The cutting head of our tile saw runs along a rail, and two sliding stops on top of the rail limit its stroke or, pushed together, lock it. I need the block of that stop. 6,000 a year.

The rail is anodised aluminium. Its top has a slot 6.6 mm wide between lips 3 mm thick. An M6 × 20 bolt slides in it, its head under the lips, and sticks up through the block into a hand knob that needs about 8 mm of thread. From the slot's centre the flat top extends 10 mm to one side; on the other a scale begins at 18.6 mm and must stay readable. The head's finger, 3 mm thick, strikes the block's end between 2 and 5 mm above the rail.

With the saw on end the head hangs on it: 110 N, 200 N with a bump. Wet and gritty.

The block mustn't scratch the anodised rail or corrode, and the knob squeezes it, so it is moulded in PA6-GF30.

It is 20 mm wide, which just fills the flat beside the slot and leaves more than 8 mm to the scale. The length of 30 mm steadies it against twisting. At 9 mm high it stands well above the finger and leaves 8 mm of the bolt for the knob.

Below it is hollow, with walls and roof of 2.5 mm, so that it cools evenly. A boss of 11 mm around the bolt carries the clamping force straight down to the rail.

Two tongues, 6.2 mm wide and 2 mm deep, run in the 6.6 mm slot at the block's ends and keep it square.

One N·m on the M6 knob clamps with about 830 N. At a friction of 0.15, under the block and under the bolt's head, that holds about 250 N.

CAD program (CadQuery, mm):

```python
"""Stop block."""

import cadquery as cq

CLEAR = {4: 4.5, 5: 5.5, 6: 6.6, 8: 9, 20: 20.5}  # holes for screws
DRAFT = 1
STOP_W = 20
STOP_L = 30
STOP_H = 9


def make_stop_block():
    outline = cq.Sketch().rect(STOP_W, STOP_L).vertices().fillet(3).reset()
    block = cq.Workplane("XY").placeSketch(outline).extrude(STOP_H, taper=DRAFT)

    recess = cq.Sketch().rect(STOP_W - 5, STOP_L - 5).vertices().fillet(1).reset()
    block = block.cut(
        cq.Workplane("XY").placeSketch(recess).extrude(STOP_H - 2.5, taper=DRAFT)
    )

    block = block.union(cq.Workplane(obj=cq.Solid.makeCone(5.5, 5.7, STOP_H)))
    block = block.cut(
        cq.Workplane(obj=cq.Solid.makeCone(CLEAR[6] / 2 + 0.1, CLEAR[6] / 2, STOP_H))
    )

    tongues = (
        cq.Workplane("XY")
        .rarray(1, STOP_L - 2.5, 1, 2)
        .rect(6.2, 2.5)  # tongues in the rail's slot
        .extrude(-2)
    )
    return block.union(tongues)


result = make_stop_block()
```
